Photomasks are lowered into a nest of four corner pads and must come to rest square by their own weight. This pad serves the corner at +x, +y and the one diagonally opposite. Datum: the nest's middle, with z 0 on the bracket; sizes in mm.
- Mask: 152 x 152 x 6.35, the smallest 151.6, 3.5 N. Its underside rests at z 4.
- It arrives up to 2 off true and must settle within 1 and 1 degree.
- It may be touched only within 10 of its edges.
- Bracket: 18 wide about x 77, from y 78 outward. It has an M3 thread at x 77, y 89, and 3 mm pins, 4 high, at x 77, y 82 and x 79.5, y 96.
- Pads of the opposite hand stand on the other corners. A mix-up must show at assembly.
- Charge must drain from the mask; wear must shed no metal.
- 120 a year, cleanroom, no moulds.

Two walls and a ledge do the centring without a drive. The walls of all four pads form a square of 152.8 mm, so a 152 mask settles within 0.4 mm and the smallest within 0.6.

The walls stand upright for 2 mm above the ledge, then flare outward at 30 degrees for 4 mm. That adds 4 x tan 30° = 2.3 mm, so the nest catches a mask 2.7 mm off, where 2 are asked. The ledge reaches at most 6.4 mm under the mask. A 5 mm relief in the corner keeps the mask's own corner free, and no cutter has to leave a sharp one.

Dissipative PEEK drains the charge and is gentle on glass. The pad is milled, 12 x 30 x 10 mm.

The outer pin's hole lies 2.5 mm outboard, so a swapped or turned pad won't go on. The M3 head lies 0.5 mm below the pad's top.

The part in CadQuery (millimetres):

```python
"""Right mask pad. A mask's corner slides down the two flared walls onto the ledge, which touches only its border.

The origin lies level with the bracket's top, at x 77, y 70 from the nest's middle.
"""

import cadquery as cq

DRILL_POINT = 0.3  # length of a 118 degree point, in diameters
CLEAR = {2: 2.4, 2.5: 2.9, 3: 3.4, 4: 4.5, 5: 5.5, 6: 6.6}
COUNTERBORE = {2: (4.4, 2.2), 2.5: (5, 2.8), 3: (6, 3.5), 4: (8, 4.2), 5: (9.5, 5.2), 6: (11.5, 6.4)}  # diameter, depth
DECK_DOWEL = (3, 8)
DOWEL_FREE = 0.03
DOWEL_ROOM = 0.8
REAM_STOCK, REAM_RUN_OUT = 0.2, 0.6  # the drill under a reamer is so much smaller and deeper
NEST_X = 77
MASK_NEST = 152.8  # mask nest for the 152 x 152 x 6.35 mask (SEMI P1)
PAD_W, PAD_L, PAD_H = 12, 30, 10
PAD_Y = 70  # inner end
PAD_LEDGE, PAD_SHOULDER, PAD_FLARE = 4, 2, 30
PAD_R, PAD_RELIEF_D, PAD_FLARE_R = 2, 5, 1
PAD_SCREW_Y, PAD_DOWEL_PITCH = 89, 14
PAD_KEY = 2.5  # the outer dowel stands so far outboard: a swapped or turned pad can't be screwed on


def dowel_hole(dowel, fit):
    """A reamed hole with its drill point, going up from the origin."""
    ream_r, drill_r = (dowel[0] + fit) / 2, (dowel[0] - REAM_STOCK) / 2
    ream_depth = dowel[1] / 2 + DOWEL_ROOM
    drill_depth = ream_depth + REAM_RUN_OUT
    return (
        cq.Workplane("XZ")
        .polyline([
            (0, 0),
            (ream_r, 0),
            (ream_r, ream_depth),
            (drill_r, ream_depth),
            (drill_r, drill_depth),
            (0, drill_depth + DRILL_POINT * 2 * drill_r),
        ])
        .close()
        .revolve(360, (0, 0), (0, 1))
    )


PAD_DOWEL_PAIR = [(0, PAD_SCREW_Y - PAD_DOWEL_PITCH / 2), (PAD_KEY, PAD_SCREW_Y + PAD_DOWEL_PITCH / 2)]
PAD_HOLE = (0, PAD_SCREW_Y - PAD_Y, PAD_H)
PAD_CORNER = (MASK_NEST / 2 - NEST_X, MASK_NEST / 2 - PAD_Y)
NEST_MIDDLE = (PAD_CORNER[0] - PAD_W / 2, PAD_CORNER[1] - PAD_W / 2)

nest = cq.Workplane("XY", origin=(*NEST_MIDDLE, PAD_LEDGE)).rect(PAD_W, PAD_W).extrude(PAD_H)
relief = cq.Workplane("XY", origin=(*PAD_CORNER, PAD_LEDGE)).circle(PAD_RELIEF_D / 2).extrude(PAD_H)
flare = (
    cq.Workplane("XY", origin=(*NEST_MIDDLE, PAD_LEDGE + PAD_SHOULDER))
    .placeSketch(cq.Sketch().rect(PAD_W, PAD_W).vertices().fillet(PAD_FLARE_R))
    .extrude(PAD_H - PAD_LEDGE, taper=-PAD_FLARE)
)

pad = (
    cq.Workplane("XY")
    .box(PAD_W, PAD_L, PAD_H, centered=(True, False, False))
    .edges("|Z and >Y")
    .fillet(PAD_R)
    .cut(nest)
    .cut(relief)
    .cut(flare)
    .faces(">Z")
    .workplane(origin=PAD_HOLE)
    .cboreHole(CLEAR[3], *COUNTERBORE[3])
)
for x, y in PAD_DOWEL_PAIR:
    pad = pad.cut(dowel_hole(DECK_DOWEL, DOWEL_FREE).translate((x, y - PAD_Y, 0)))

result = pad
```
